The rear of a robot's cooler rests on two supports, and this one stands on the left; one is needed a year. Its datum is the upright line of its bolts, on top of a steel deck. The cooler's flat underside is 65 mm above. One M6 bolt comes down through the cooler's floor on that line, and another comes up through the deck. The deck's edges lie 26 mm outboard, 21 ahead and 16.5 behind, and 80 mm is free inboard. With the payload at the rear, a bump presses 330 N on the support. It works outdoors in dry weather, up to 35 °C.

For 330 N and a single piece, folding and welding a steel bracket is more work than the load deserves. I print it in PETG, which keeps its shape at 35 °C.

The core is a block 42 mm wide and 30 deep, the full 65 mm high. Two pockets in its outboard side, 8 mm deep, save material and leave about 1,100 mm² of section. The bump then presses with 0.3 MPa.

The bolts need metal threads, so a hole at each end, 18 mm deep, takes an M6 heat-set insert. It is 8 mm wide, which the common ones need; a 7 mm hole would be 1 mm too narrow. Between the holes 29 mm stays solid, and the two bolts can't meet.

In front stands a web 5 mm thick that leans inboard and reaches 52 mm from the bolt line at the top, which widens the rest under the cooler. The foot stays within 21 mm outboard, 19 ahead and 16 behind, all on the deck. The steepest slope is 28 degrees from upright, so it prints without support, standing on its top.

The part in CadQuery (millimetres):

```python
"""Left support. z is 0 on the deck; x is 0 at the bolt line and runs outboard; y is 0 at the front face, 19 ahead of the bolt line, and runs to the rear."""

import cadquery as cq

COOLER_Z = 356
SUPPORT_Y = 446
SUPPORT_L = 35
SUPPORT_BOLT_Y = SUPPORT_Y + 19
REAR_DECK_TOP = 291

SUPPORT_H = COOLER_Z - REAR_DECK_TOP

support = (
    cq.Workplane("XZ")
    .polyline([(-30, 0), (21, 0), (-3, 45), (-3, SUPPORT_H), (-52, SUPPORT_H), (-52, 45)])
    .close()
    .extrude(-5)
)
support = support.union(
    cq.Workplane("XY")
    .box(42, SUPPORT_L - 5, SUPPORT_H, centered=(True, False, False))
    .translate((-1, 5, 0))
)
support = support.cut(
    cq.Workplane("YZ", origin=(20, 0, 0))
    .pushPoints([(12, SUPPORT_H / 2), (27, SUPPORT_H / 2)])
    .rect(10, SUPPORT_H - 8)
    .extrude(-8)
)
support = support.cut(
    cq.Workplane("XY")
    .pushPoints([(0, SUPPORT_BOLT_Y - SUPPORT_Y, 9), (0, SUPPORT_BOLT_Y - SUPPORT_Y, SUPPORT_H - 9)])
    .cylinder(18, 4)  # for M6 heat-set inserts
)

result = support
```
